The rod drives a burette's piston through 63 mm. Heights are from the piston's top face, depths from the cylinder's axis, in mm.

- Piston: M12 x 1 socket, 3.8 of thread, 5.3 deep.
- Lock ring: 2.2 thick, bore 15.8 with flats 14.75 apart; lifts 1.9 to release.
- Pinion: 17 teeth, module 0.7, 20 degrees; axis 7 behind, 95.2 up with the piston down.
- A 5 mm shaft crosses 7 behind, 16 up with the piston raised.
- Guide: slot 12.3 wide, front face 5.1 forward; widened to 14.7 from 3 forward to 1 behind, where lugs can pass.
- Sliding fork: prongs 12.8 apart, 69.5 to 71.4 up with the piston down, reaching 3.2 forward. It is captive and draws 4 back to release. It must end the stroke and stop the drive lifting off the rod.
- Magnetic strip 6 x 1.2 x 75 in the front, from 33.5 up.
- Top limit: 109.
- Load: 366 N both ways.
- 10,000 a year.

Rack, stud, stops and strip pocket in one piece suggest a moulding. PPS with 40 % glass keeps the rack stiff and true to size.

The 36 teeth face the mould's pull. They are 11 mm wide, and one tooth alone would see 366/(11 × 0.7 × 0.48) = 99 MPa. The mould halves form the stud's thread. A core hollows the thick foot; the stud still has about 53 mm², so 7 MPa.

The 15.5 mm foot has flats 14.5 apart for the lock ring, with 2.3 mm of lift below the lugs. Those lugs are 16 mm wide and their top is 6.5 up, so they meet the fork after 63 mm. A second pair, 14.4 wide and 72 up, sits just above the fork with the piston down and holds the drive on until the fork is drawn.

The body is 12 mm wide, 0.15 clear each side. The strip lies 0.2 below the front face, so it never rubs on the guide.

The part in build123d (millimetres):

```python
"""Piston rod."""

from math import pi, radians, tan
from build123d import *

DRAFT = 0.7
SLOPE = tan(radians(DRAFT))
CUT, KEEP = Mode.SUBTRACT, Mode.INTERSECT
FLOOR = 20
PISTON_H = 7
STUD_D = 12
STUD_L = 4.8
ROD_CORE = 17
ROD_H, ROD_L, ROD_W, ROD_FRONT, ROD_BOSS, ROD_LUG = FLOOR + PISTON_H, 108.5, 12, -5, 15.5, 6.5
SCALE_SIZE, SCALE_LOW, SCALE_SUNK = (6, 1.2, 75), 33.5, 0.2
CATCH_X, CATCH_FRONT = 7.2, -2.7  # the rod's upper lugs
FRAME_H = 98.5
SEAM = 7
AXLE_H = 106
SHAFT_D = 5
MODULE, RACK_MODULE, PINION_Z, WHEEL_Z, BACKLASH = 0.6, 0.7, 17, 37, 0.05
LAY_H, RACK_R = AXLE_H + MODULE * (PINION_Z + WHEEL_Z) / 2, RACK_MODULE * PINION_Z / 2


def outline(points, plane=Plane.XY):
    """A face through (u, v) points; a third number rounds that corner."""
    face = Face(Wire.make_polygon([p[:2] for p in points]))
    for u, v, r in (p for p in points if len(p) > 2):
        face = face.fillet_2d(r, [face.vertices().sort_by_distance((u, v))[0]])
    return plane * face


def turned(*points, on=Plane.XY):
    """The (radius, height) outline, revolved about the plane's normal."""
    return on * Solid.revolve(outline(points, Plane.XZ), 360, Axis.Z)


def slab(x, y, z):
    """A box between three pairs of limits."""
    low, high = zip(*map(sorted, (x, y, z)))
    return Pos(low) * Solid.make_box(*(b - a for a, b in zip(low, high)))


def rib(x, z, root, tip):
    """A slab along y that tapers from its root to its tip."""
    ends = [(root, 0), (tip, abs(tip - root) * SLOPE)]
    (x0, x1), (z0, z1) = sorted(x), sorted(z)
    return Solid.make_loft([Wire.make_polygon([(x0 + e, y, z0 + e), (x1 - e, y, z0 + e), (x1 - e, y, z1 - e), (x0 + e, y, z1 - e)]) for y, e in ends], True)


def across(points, x0, x1):
    """The (y, z) outline, drawn out from x0 to x1."""
    return Solid.extrude(outline(points, Plane.YZ.offset(x0)), (x1 - x0, 0, 0))


def rod_core():
    """Cutter for the hollow of the rod's foot."""
    return turned((0, -STUD_L), (3.5, -STUD_L), (3.4, 2.5), (2.35, 4.5), (2.2, ROD_CORE), (0, ROD_CORE))


pitch, line, m = pi * RACK_MODULE, SEAM - RACK_R, RACK_MODULE
half = lambda y: pitch / 4 - BACKLASH / 2 - (y - line) * tan(radians(20))
root, tip = line - 1.25 * m, line + m
with BuildPart() as part:
    add(turned((0, -STUD_L), (STUD_D / 2 - 0.6, -STUD_L), (STUD_D / 2, 0.6 - STUD_L), (STUD_D / 2, 0), (ROD_BOSS / 2, 0), (ROD_BOSS / 2, ROD_LUG - 1.7), (4.7, ROD_LUG - 0.3),
               (4.7, ROD_CORE + 0.8), (2, ROD_CORE + 3.8), (0, ROD_CORE + 3.8)))
    add(slab((0.5 - ROD_BOSS / 2, ROD_BOSS / 2 - 0.5), (-9, 9), (-STUD_L, 30)), mode=KEEP)
    add(slab((-9, 9), (SEAM - SHAFT_D / 2 - 0.2, 9), (9, 30)), mode=CUT)  # passes the cross shaft
    add(rib((-ROD_W / 2, ROD_W / 2), (ROD_LUG - 2, ROD_L), root, ROD_FRONT))
    add([rib((-8, 8), (ROD_LUG - 2, ROD_LUG), root, y) for y in (ROD_FRONT + 0.5, 4)])  # lug of the upper stop
    add(rib((-CATCH_X, CATCH_X), (FRAME_H + 0.5 - ROD_H, FRAME_H + 4.5 - ROD_H), root, CATCH_FRONT))  # the drive comes off the rod only when the fork is drawn clear of these lugs
    tooth = across([(root, -half(root)), (tip, -half(tip)), (tip, half(tip)), (root, half(root))], 0.5 - ROD_W / 2, ROD_W / 2 - 0.5)
    add([Pos(0, 0, LAY_H - ROD_H + k * pitch) * tooth for k in range(-31, 5)])
    w, t, length = SCALE_SIZE
    add(slab((-w / 2 - 0.1, w / 2 + 0.1), (-9, ROD_FRONT + SCALE_SUNK + t + 0.05), (SCALE_LOW - 0.1, SCALE_LOW + length + 0.1)), mode=CUT)
    add(rib((-3, 3), (ROD_CORE + 4, SCALE_LOW - 2), -6, -2.4), mode=CUT)
    add(rod_core(), mode=CUT)

result = part.part
```
